- Gear wheel that drives a toy's output pinion, and slips when a leg or the head is held.
- Datum: the face that meets the pinion's flange; z away from it.
- Shaft: 2.4 mm steel; the wheel turns and slides on it only while slipping.
- Flange: six radial dogs at radius 6.2, each 1.6 mm long and 0.6 mm high, with a 1 mm crest and 40° ramps.
- Driving pinion: 8 teeth, module 0.5, 20°, profile shift +0.3, centre distance 11 mm, from z -0.2 to 3.5. The reduction is 4.5:1.
- Above z 3.5 another gear overlaps this one.
- Spring: 3.7 mm outside, seated at z 1.3, pressing with 12 N in one drive and 6 N in the other.
- Slip torque: up to 92 mN m. Greased.
- 200,000 a year.

Acetal runs well on steel and on greased dogs, and moulding gives teeth and notches together. A disc gate at the bore fills the wheel evenly, which keeps it round.

The ratio asks for 36 teeth. A profile shift of -0.3 balances the pinion's +0.3, so the centre distance stays 11 mm.

The teeth are 2.5 mm wide. When the clutch slips, the wheel climbs 0.6 mm to z 3.1, still in mesh and still below the next gear. At 92 mN m the teeth carry about 10 N.

Six notches match the dogs, 0.05 mm deeper and 0.2 mm longer at each end, so the ramps bear and not the crests. A recess 4.1 mm across and 1.2 mm deep centres the spring and puts its seat at z 1.3. The 2.5 mm bore leaves 0.1 mm on the shaft. The same wheel serves both drives; only the spring differs.

CAD program (build123d, mm):

```python
"""Clutch wheel."""

from functools import cache
from math import acos, cos, degrees, radians, sin, tan
from build123d import *

FINE_DRAFT = 0.6  # degrees, the default of post(); both bores of this wheel are straight
FINE_PLAY = 0.1
LEAD_IN = 0.3
PRESSURE_ANGLE, SHIFT, BACKLASH = 20, 0.3, 0.12
FAST_MODULE = 0.5
CLUTCH_Z = 36
SHAFT_STEP_D = 2.4
FLANGE_TOP = 4.9
CLUTCH_W = 2.5
DOGS, DOG_R, DOG_L, DOG_H, DOG_CREST, DOG_RAMP = 6, 6.2, 1.6, 0.6, 1, 40
SPRING_AT = 6.2
SPRING_D = 3.7
LOW = (Align.CENTER, Align.CENTER, Align.MIN)
CUT = Mode.SUBTRACT


def polar(length, angle, origin=(0, 0)):
    return origin[0] + length * cos(radians(angle)), origin[1] + length * sin(radians(angle))


def outline(points, plane=Plane.XY, grow=0.0):
    """A closed sketch. (x, y, r) is a rounded corner, (x, y, "arc") a point on an arc between its neighbours."""
    if sum(a[0] * b[1] - a[1] * b[0] for a, b in zip(points, points[1:] + points[:1])) < 0:
        points = points[::-1]
    corners = [k for k, p in enumerate(points) if p[2:] != ("arc",)]
    with BuildSketch() as sketch:
        with BuildLine():
            for a, b in zip(corners, corners[1:] + corners[:1]):
                via = points[(a + 1) % len(points)]
                if via[2:] == ("arc",):
                    ThreePointArc(points[a][:2], via[:2], points[b][:2])
                else:
                    Line(points[a][:2], points[b][:2])
        make_face()
        for x, y, radius in (points[k] for k in corners if len(points[k]) == 3):
            fillet(sketch.vertices().sort_by_distance((x, y, 0))[0], radius)
        if grow:
            offset(amount=grow, kind=Kind.INTERSECTION)
    return plane * sketch.sketch


def both_sides(half):
    """A symmetric outline from its right half."""
    return half + [(-p[0], *p[1:]) for p in half[::-1]]


def post(at, z0, z1, d, draft=FINE_DRAFT, mode=Mode.ADD, plane=Plane.XY):
    """A boss or a cored hole, d across at z0, that narrows by its draft toward z1."""
    height = abs(z1 - z0)
    with Locations(plane * Pos(*at, z0) * Rot(180 * (z1 < z0), 0, 0)):
        if draft:
            return Cone(d / 2, d / 2 - height * tan(radians(draft)), height, align=LOW, mode=mode)
        return Cylinder(d / 2, height, align=LOW, mode=mode)


def bore(at, z0, z1, d, lead=LEAD_IN, plane=Plane.XY, draft=0):
    """A cored hole from its mouth at z0, with a lead-in."""
    post(at, z0, z1, d, draft, CUT, plane)
    if lead:
        post(at, z0, z0 + (lead if z1 > z0 else -lead), d + 2 * lead, 45, CUT, plane)


def teeth(module, count, shift, plane=Plane.XY, inner=False):
    """An involute gear with a tooth on +x; inner: the spaces of a ring gear, with a space on +x. The backlash comes off the larger gear."""
    pitch, slope = module * count / 2, radians(PRESSURE_ANGLE)
    base = pitch * cos(slope)
    tip, root = (pitch + module * (shift + k) for k in ((1.4, -1) if inner else (1, -1.25)))
    thick = module * (radians(90) + 2 * shift * tan(slope)) + (BACKLASH if inner else -BACKLASH * (shift < 0))

    def half_angle(r):
        roll = acos(base / r)
        return degrees(thick / (2 * pitch) + tan(slope) - slope - tan(roll) + roll)

    start = max(base, root)
    flank = [(root, half_angle(start))] * (root < base - 0.05) + [(root if root > base - 0.05 else base, half_angle(start))]
    flank += [((start + tip) / 2, half_angle((start + tip) / 2), "arc")] * (not inner) + [(tip, half_angle(tip))]
    tooth = [(r, -a, *rest) for r, a, *rest in flank] + flank[::-1]
    return outline([(*polar(r, a + k * 360 / count), *rest) for k in range(count) for r, a, *rest in tooth], plane)


def dogs(grow, z, mode):
    """The shape of the flange's greased dogs, enlarged by grow; here it is cut out as the wheel's notches. The ramps run out from the axis, so that they bear all along; under overload they lift the wheel against its spring."""
    height = DOG_H + grow / 4
    crest, foot = DOG_CREST / 2, DOG_CREST / 2 + height / tan(radians(DOG_RAMP))
    for angle in range(0, 360, 360 // DOGS):
        ends = [(r / DOG_R, Plane((*polar(r, angle), z), x_dir=polar(1, angle + 90), z_dir=polar(1, angle))) for r in (DOG_R - DOG_L / 2 - grow, DOG_R + DOG_L / 2 + grow)]
        loft([outline(both_sides([(foot * share, 0), (crest * share, height)]), across) for share, across in ends], ruled=True, mode=mode)


@cache
def make_clutch_wheel():
    with BuildPart() as part:
        extrude(teeth(FAST_MODULE, CLUTCH_Z, -SHIFT), CLUTCH_W)
        dogs(0.2, 0, CUT)
        bore((0, 0), CLUTCH_W, SPRING_AT - FLANGE_TOP, SPRING_D + 0.4, 0.2)
        bore((0, 0), 0, CLUTCH_W, SHAFT_STEP_D + FINE_PLAY, 0)
    return part.part


result = make_clutch_wheel()
```
